Design the cover that keeps chips out of the cam chamber of a three-jaw gripper. It is the face that the customer sees between the jaws.

- It lies in a round recess, 21.015 mm across and 0.6 mm deep, and should end flush.
- Three jaw necks, 6 mm wide, pass it at 30, 150 and 270°. Their inner ends move between r 5.75 and r 8.2 mm and must not touch it.
- Fixing: three countersunk M2 screws (ISO 7046, 90°, heads 3.8 mm) at r 7.5 mm, at 90, 210 and 330°. The tapped holes below have 90° countersinks 4.55 mm across.
- A cam on the axis rises to 0.3 mm below the recess's floor.
- No working load; dry indoor use, with handling and wiping.
- 3,000 a year.

A flush cover in a 0.6 mm recess means 0.6 mm sheet. Stainless 304 stays bright without paint, and laser cutting gives the outline without a blanking tool; the edges are then tumbled.

The disc is 20.7 mm across. Its three notches are 6.6 mm wide, 0.3 mm clear on each side of a neck, and end at r 5.3, which leaves 0.45 mm in front of a closed jaw.

The screws decide the rest. A 90° cone from 4 mm down to the 2.4 mm hole is 0.8 mm deep, more than the sheet. Each seat is therefore pressed down as a dimple, which takes the whole cone of the head and nests in the countersink below. The dimples stay at the screws, between the jaws, so the middle of the plate remains flat above the rising cam.

The plate alone does not keep chips out. When the jaws open, their necks uncover each notch from r 5.3 to r 8.2, a hole of 2.9 x 6.6 mm above the cam. No fixed plate can close it, as the neck needs that room, so the jaws' designer is asked to give each jaw a leaf of 0.2 mm stainless sheet, 7.2 mm wide and reaching 3.2 mm inward from the neck's inner end. A tab turned up 2 mm is glued to that end, which stands 3 mm above the plate. This is done after the plate is screwed down, as its 6.6 mm notches would not pass over the leaves; to take the plate off again, they must first be prised away. The leaf is set 0.2 mm above the plate, so that it does not rub; only chips thinner than that can still creep under it, though those thinner than 0.3 mm can slip in beside the neck, where the notch's clearance stays open. It then laps the open notch by 0.3 mm at the end and on both sides, and with the jaws closed the three leaves end at r 2.55, clear of one another. They slide over flat sheet and pass the screw heads by 1 mm, so the plate's shape suits them. The model below is the plate alone.

The part in CadQuery (millimetres):

```python
"""End plate."""

import math
import cadquery as cq

JAW_ANGLES = (270, 30, 150)
NOTCH_ANGLES = tuple((angle - 60) % 360 for angle in JAW_ANGLES)
PLATE_T = 0.6
PLATE_D, PLATE_NOTCH_W, PLATE_NOTCH_R, PLATE_ROUND = 20.7, 6.6, 5.3, 0.3
SCREW_PCD = 15
PLATE_SINK_D = 4
PLATE_HOLE_D = 2.4
DIMPLE_D = PLATE_SINK_D + 2 * PLATE_T * math.tan(math.radians(45 / 2))  # on the underside
DIMPLE_H = (PLATE_SINK_D - PLATE_HOLE_D) / 2


def polar(radius, angle):
    return (radius * math.cos(math.radians(angle)), radius * math.sin(math.radians(angle)))


def plate_blank():
    """A disc with a notch for each jaw's neck."""
    notches = (
        cq.Workplane("XY")
        .polarArray(PLATE_NOTCH_R + PLATE_D / 2, JAW_ANGLES[0], 360, 3)
        .rect(PLATE_D, PLATE_NOTCH_W)
        .extrude(PLATE_T)
    )
    return (
        cq.Workplane("XY")
        .circle(PLATE_D / 2)
        .extrude(PLATE_T)
        .rotate((0, 0, 0), (0, 0, 1), JAW_ANGLES[0])
        .cut(notches)
        .edges("|Z")
        .fillet(PLATE_ROUND)
    )


screws = [polar(SCREW_PCD / 2, angle) for angle in NOTCH_ANGLES]
plate = plate_blank()

# A dimple for each screw
dimple = cq.Solid.makeCone(
    DIMPLE_D / 2, DIMPLE_D / 2 - DIMPLE_H, DIMPLE_H, cq.Vector(0, 0, 0), cq.Vector(0, 0, -1)
)
plate = plate.union(
    cq.Workplane("XY").pushPoints(screws).eachpoint(lambda loc: dimple.moved(loc))
)

result = (
    plate.copyWorkplane(cq.Workplane("XY", origin=(0, 0, PLATE_T)))
    .pushPoints(screws)
    .cskHole(PLATE_HOLE_D, PLATE_SINK_D, 90)
)
```
